A servo lead runs down the outside of a robot's thigh and has to be kept against it while the leg moves. Design what holds it.
- Lead: three 1.2 mm cores side by side, 3.6 x 1.2 mm, ending in a fitted plug of 7.6 x 2.5 mm.
- Seat: a flat printed PLA face, 16.4 mm wide, on a link only 3.3 mm thick with a bearing socket behind this spot, so no screws.
- The lead is laid in after the leg is built, must not fall out by itself, and may be tugged with about 5 N.
- Indoor use; six on each robot, 120 a year.

The plug is wider than the lead, so a closed loop that fits the lead would mean taking the plug off. This is a hook, open at one side. Its room is 4.4 x 1.6 mm for a lead of 3.6 x 1.2 mm, and a 0.6 mm nib narrows the mouth to 1.0 mm. With a 0.4 mm nib the mouth would be 1.2 mm, no less than the lead's own thickness, so nothing would squeeze the lead, and it could slip out by itself. At 1.0 mm the lead's soft insulation has to yield by the missing 0.2 mm as it is pressed in, and again before it can leave.

Screws are ruled out, so a base of 6 x 9.6 mm and 0.9 mm thickness is glued on with epoxy. That is 58 mm² for a 5 N tug.

The hook's arm is 2 mm thick and 6 mm wide. With the 5 N at its very tip, 5.8 mm from the post, it bends with about 7 MPa. Printed flat on its base it could split between layers at the post, so it is printed in PLA on its end, and each layer follows the whole hook.

The part in CadQuery (millimetres):

```python
"""Leg clip."""

import cadquery as cq

CLIP_BASE = 0.9
HOOK_ROOM, HOOK_NIB = 1.6, 0.6  # under the hooks that take a flat lead from the side; the mouth is 0.2 less than the lead's thickness


def hook_outline(arm):
    """Stands on y = 0 over a flat lead at x = 0, and is open toward -x."""
    points = [
        (2.2, 0),
        (4.8, 0),
        (4.8, HOOK_ROOM + arm),
        (-3.6, HOOK_ROOM + arm),
        (-3.6, HOOK_ROOM),
        (-2.9, HOOK_ROOM - HOOK_NIB),
        (-2.2, HOOK_ROOM),
        (2.2, HOOK_ROOM),
        (2.2, 0),
    ]
    return cq.Sketch().polygon(points).vertices(">Y").fillet(1.4).reset()


def make_leg_clip():
    hook = (
        cq.Workplane("YZ", origin=(0, 0, CLIP_BASE))
        .placeSketch(hook_outline(2.0))
        .extrude(3, both=True)
    )
    return (
        cq.Workplane("XY")
        .box(6, 9.6, CLIP_BASE, centered=(True, True, False))
        .union(hook)
    )


result = make_leg_clip()
```
